A walking robot's hip arm swings 25° each way about an axis, and one of these cheeks lies on its upper face and one on its lower. From the axis, with x along the arm, the arm's upper face is a sector of 37 mm radius reaching 110° to each side, and both faces have a 25 mm boss in the middle and a 20 mm wide arm with M3 threads at x = 40.5 and 54.5, y = ±5.5; the upper cheek must shut in two 8 mm rope-end barrels at 33 mm radius and ±40°, and the lower must stop the swing against a fixed 8 mm pin on x at 26 mm radius, whose full diameter ends 1.3 mm short of the arm's face, with up to 2.2 kN. Fixed plates face the arm at 6 mm and end short of its threads, a 3 mm sensor bracket lies on the lower cheek's end, held by the two screws at x = 54.5, and bends away from it at about x = 45, a fixed 10 mm wide spar ends 30 mm behind the axis, and twelve cheeks are needed a year.

One piece does both jobs: above, its slot simply stays idle. At 5 mm thick it leaves 1 mm to the fixed plate. The four M3 holes are countersunk, because heads standing on the lower cheek would foul the sensor bracket; there the outer two screws have their heads in the bracket, and their countersinks in the cheek stay empty. The slot is 8.2 mm wide and its ends are centred at ±25°, so the pin meets a full round end. There 2.2 kN on 8 x 3.7 mm is 74 MPa, which 6061-T6 bears easily.

The profile is laser-cut, then milled. Behind the sector the outline shrinks to 20 mm radius round the boss, so that it passes the spar at both ends of the swing. Two pockets 3.5 mm deep in the inner face save about 8 g. They end 0.6 mm short of the rope barrels, which therefore stay covered by flat metal.

The model, in OpenSCAD:

```openscad
// Swing cheek. The upper one shuts the swing ropes' nipples in; the stop pin runs in the lower one's slot.

$fn = 180;
eps = 0.01;

SWING_RANGE = [-25, 25];
CLEAR = 3.4;  // M3
SINK = 6.8;  // countersinks for ISO 10642
CHEEK_T = 5;
HUB_R = 20;
CHEEK_HOLE = 25.5;
SWING_STOP_R = 26;  // swing: the cheeks' kidney slot
SWING_SLOT = 8.2;
SWING_R = 37;
HIP_TAB = [60, 20];
TAB_FILLET = 6;
HIP_TAB_ROWS = [40.5, 54.5];
HIP_TAB_HOLES = [for (x = HIP_TAB_ROWS, y = [-5.5, 5.5]) [x, y]];
SECTOR = 110;  // the sector's half angle
CHEEK_POCKET_R = 25;  // in the swing cheeks' inner faces
CHEEK_POCKET_W = 18;
CHEEK_POCKET = 3.5;
CHEEK_POCKETS = [[62, 82], [-82, -62]];

function polar(r, a) = [r * cos(a), r * sin(a)];

// A through hole, countersunk from the top.
module countersink() {
    translate([0, 0, -eps])
        cylinder(h = CHEEK_T + 2 * eps, d = CLEAR);
    translate([0, 0, CHEEK_T - SINK / 2])
        cylinder(h = SINK / 2 + eps, r1 = 0, r2 = SINK / 2 + eps);
}

// A slot with round ends along an arc.
module stop_slot(radius, width, arc) {
    n = 90;
    start = arc[0];
    end = arc[1];
    w = width / 2;
    polygon(concat(
        [for (i = [0:n]) polar(radius + w, start + (end - start) * i / n)],
        [for (i = [1:n - 1]) polar(radius, end) + polar(w, end + 180 * i / n)],
        [for (i = [0:n]) polar(radius - w, end + (start - end) * i / n)],
        [for (i = [1:n - 1]) polar(radius, start) + polar(w, start + 180 + 180 * i / n)]
    ));
}

// The cheek's outline: a sector round the hub, with a tab.
module sector_outline(length) {
    offset(r = -TAB_FILLET) offset(delta = TAB_FILLET) {
        difference() {
            circle(SWING_R);
            polygon([[0, 0], polar(80, SECTOR), [-80, 80], [-80, -80], polar(80, -SECTOR)]);
        }
        circle(HUB_R);
        translate([0, -HIP_TAB[1] / 2])
            square([length, HIP_TAB[1]]);
    }
}

difference() {
    linear_extrude(CHEEK_T)
        sector_outline(HIP_TAB[0]);

    translate([0, 0, -eps])
        linear_extrude(CHEEK_T + 2 * eps)
            stop_slot(SWING_STOP_R, SWING_SLOT, SWING_RANGE);

    for (arc = CHEEK_POCKETS)
        translate([0, 0, -eps])
            linear_extrude(CHEEK_POCKET + eps)
                stop_slot(CHEEK_POCKET_R, CHEEK_POCKET_W, arc);

    translate([0, 0, -eps])
        cylinder(h = CHEEK_T + 2 * eps, d = CHEEK_HOLE);

    for (p = HIP_TAB_HOLES)
        translate(p)
            countersink();
}
```
